Each sloping half of a drone's tail is a hollow aerofoil with 1.5 mm skins, open at the rear where the control surface turns. The opening has to be closed on both sides of a central hinge rib, to join the skins and make the section stiff in twist. Each bay is 341 mm long, between the hinge rib and a printed end fitting. The control surface's nose has a radius of 9.5 mm about the hinge line and must turn freely. The tail is 22.3 mm thick, outside, 14 mm ahead of that line, and constant along the span. A rib butts on the front of the new piece. A whole slope carries about 250 N of air load. Four per aircraft, 240 a year.

Constant thickness along the bay makes this a plain rectangle, so 4 mm plywood cut on the laser is enough, and one shape serves all four places.

It is 340.8 mm long, which leaves 0.1 mm for glue at each end. Its height is 19.1 mm: the tail's 22.3 mm at the rear face, less two skins and two 0.1 mm glue lines. The tail is 23.0 mm thick at the front face, so along the square edges each glue line opens to 0.5 mm there, and the epoxy must be a filled one. With that face 14 mm ahead of the hinge line, the nose has 4.5 mm of air.

Strength is no issue. Even if one web took the slope's whole 250 N in shear, that is 250 / (19.1 x 4) = 3.3 MPa. The thickness is there for the glue: 4 mm of edge on each skin, and a firm face for the rib. There are no holes.

CAD program (OpenSCAD, mm):

```openscad
// Tail web, drawn flat: x along the span, y across the tail's thickness. The origin is its middle, 16 mm ahead of the hinge line.

$fn = 96;

BOND = 0.1;
SKIN = 1.5;
PLY = 4;
TRAILING_EDGE = 1.5;  // half its thickness
HINGE_RIB = 8;
TAIL_LE = 1424;
TAIL_CHORD = 232;
TAIL_THICK = 30;
RUDDER_X = 1590;
RUDDER_FROM = 55;
RUDDER_TO = 775;
TAIL_SPIGOT = 15;

// Height of the upper face of a symmetric NACA four-digit section at the share u of its chord.
function foil_height(u, thickness, edge = TRAILING_EDGE) =
    let (naca = 10 * (0.2969 * sqrt(u) - 0.126 * u - 0.3516 * pow(u, 2) + 0.2843 * pow(u, 3) - 0.1036 * pow(u, 4)))
    thickness / 2 * naca + edge * u;

RUDDER_MIDDLE = (RUDDER_FROM + RUDDER_TO) / 2;
RUDDER_COVE = RUDDER_X - 14;  // the rear face of the webs before the ruddervator
TAIL_WEB_LENGTH = RUDDER_MIDDLE - HINGE_RIB / 2 - RUDDER_FROM - TAIL_SPIGOT - 2 * BOND;
TAIL_WEB_HEIGHT = 2 * (foil_height((RUDDER_COVE - TAIL_LE) / TAIL_CHORD, TAIL_THICK) - SKIN - BOND);

cube([TAIL_WEB_LENGTH, TAIL_WEB_HEIGHT, PLY], center = true);
```
